An energy chain feeds a travelling bridge and lays itself down along a fixed support. Design that support; lengths are from its middle, along the travel.
- The chain is 70 mm wide and 35 mm high, weighs about 3 kg/m when filled, and lies anywhere from -935 to +1078 mm.
- Its fixed end is held at 1017.5 and 1062.5 mm, on the centre line, by M5 screws.
- Three posts, 25 mm across with an M6 thread in the top, stand on the centre line at -640, +10 and +660 mm.
- The chain must not wander off sideways. A rail runs 52 mm to one side of the centre line.
- Sag: 2 mm at most, including the free ends.
- Indoor air, wiped occasionally. Twenty a year.

Three posts leave free ends of 450 and 430 mm, and those govern the stiffness. A flat 3 mm strip would droop about 5 mm at the chain's fixed end, under itself and the chain. Folding both edges up into a channel 26 mm high cuts that to under 0.1 mm, and the same two walls keep the chain in its lane.

Inside, the channel is 83 mm wide, so the chain has 6.5 mm on each side. Outside it is 89 mm, which passes the rail with 7.5 mm to spare. At 2180 mm long it extends beyond the chain at both ends.

It is laser-cut from 3 mm stainless 304 and bent twice. Three 6.6 mm holes meet the posts, and two 5.5 mm holes hold the chain's fixed end.

The model, in build123d:

```python
"""Travel tray."""

import math
from collections import namedtuple
from build123d import *

UP = (0, 0, 1)
UNDER = (Align.CENTER, Align.CENTER, Align.MAX)
CUT = Mode.SUBTRACT
CLEARANCE = {5: 5.5, 6: 6.6, 8: 9, 10: 11, 12: 13.5, 16: 17.5}
SINK, DRILL_POINT = 2.24, 118
RIVET_NUT = {6: (9, 14), 8: (11, 17)}
RIVET_HEAD = 1
Holes = namedtuple("Holes", "kind d at way depth pitch")
Fold = namedtuple("Fold", "path t r width")


def bored(d, at, way, depth):
    return Holes("drill", d, at, way, depth, 0)


def clear(m, at, way, depth):
    return bored(CLEARANCE[m], at, way, depth)


def grid(xs, ys, zs):
    return [(x, y, z) for x in xs for y in ys for z in zs]


def pair(half, middle=0):
    return middle + half, middle - half


SLOT_Y = 22.5
X_CHAIN_END = 1040
TRAY_T = 3
TRAY_POST_X = (-640, 10, 660)
X_TRAY = Fold([(-43, 26), (-43, TRAY_T / 2), (43, TRAY_T / 2), (43, 26)], TRAY_T, 3, 2180)
X_TRAY_HOLES = clear(6, grid([0], TRAY_POST_X, [TRAY_T]), UP, TRAY_T)
X_TRAY_CHAIN_HOLES = clear(5, grid([0], pair(SLOT_Y, X_CHAIN_END), [TRAY_T]), UP, TRAY_T)


def at(origin, z=UP, x=None):
    return Location(Plane(origin, x_dir=x, z_dir=z))


def drill(*tables):
    """Cuts tables of holes in the piece that is being built. Threads are plain, at their major diameter."""
    for h in tables:
        mouths = [at(p, h.way) for p in h.at]
        with Locations(*mouths):
            Cylinder(hole_size(h) / 2, h.depth, align=UNDER, mode=CUT)
            if sink_size(h):
                Cone(h.d / 2, sink_size(h) / 2, (sink_size(h) - h.d) / 2, align=UNDER, mode=CUT)
        if h.kind == "blind":
            r, depth = tap_drill(h) / 2, pilot_depth(h)
            with Locations(*mouths):
                Cylinder(r, depth, align=UNDER, mode=CUT)
            with Locations(*[m * Pos(0, 0, -depth) for m in mouths]):
                Cone(0, r, r / math.tan(math.radians(DRILL_POINT / 2)), align=UNDER, mode=CUT)


def hole_size(h):
    return CLEARANCE[h.d] if h.kind == "sink" else RIVET_NUT[h.d][0] if h.kind == "nut" else h.d


def sink_size(h):
    return SINK * h.d if h.kind == "sink" else hole_size(h) + 2 * RIVET_HEAD if h.kind == "nut" else 0


def tap_drill(h):
    return math.ceil((h.d - h.pitch) * 10 - 0.01) / 10 if h.d < 12 else math.floor((h.d - h.pitch) * 10 + 0.01) / 10


def pilot_depth(h):
    return h.depth + 3 * h.pitch


def fold(sheet):
    """Folded sheet: its path is the middle of the metal in XZ, and its width lies along Y."""
    with BuildSketch(Plane.XZ) as sketch:
        with BuildLine():
            FilletPolyline(*sheet.path, radius=sheet.r + sheet.t / 2)
        trace(line_width=sheet.t)
    extrude(sketch.sketch, amount=sheet.width / 2, both=True)


def folded(sheet, *holes):
    with BuildPart() as piece:
        fold(sheet)
        drill(*holes)
    return piece.part


result = folded(X_TRAY, X_TRAY_HOLES, X_TRAY_CHAIN_HOLES)
```
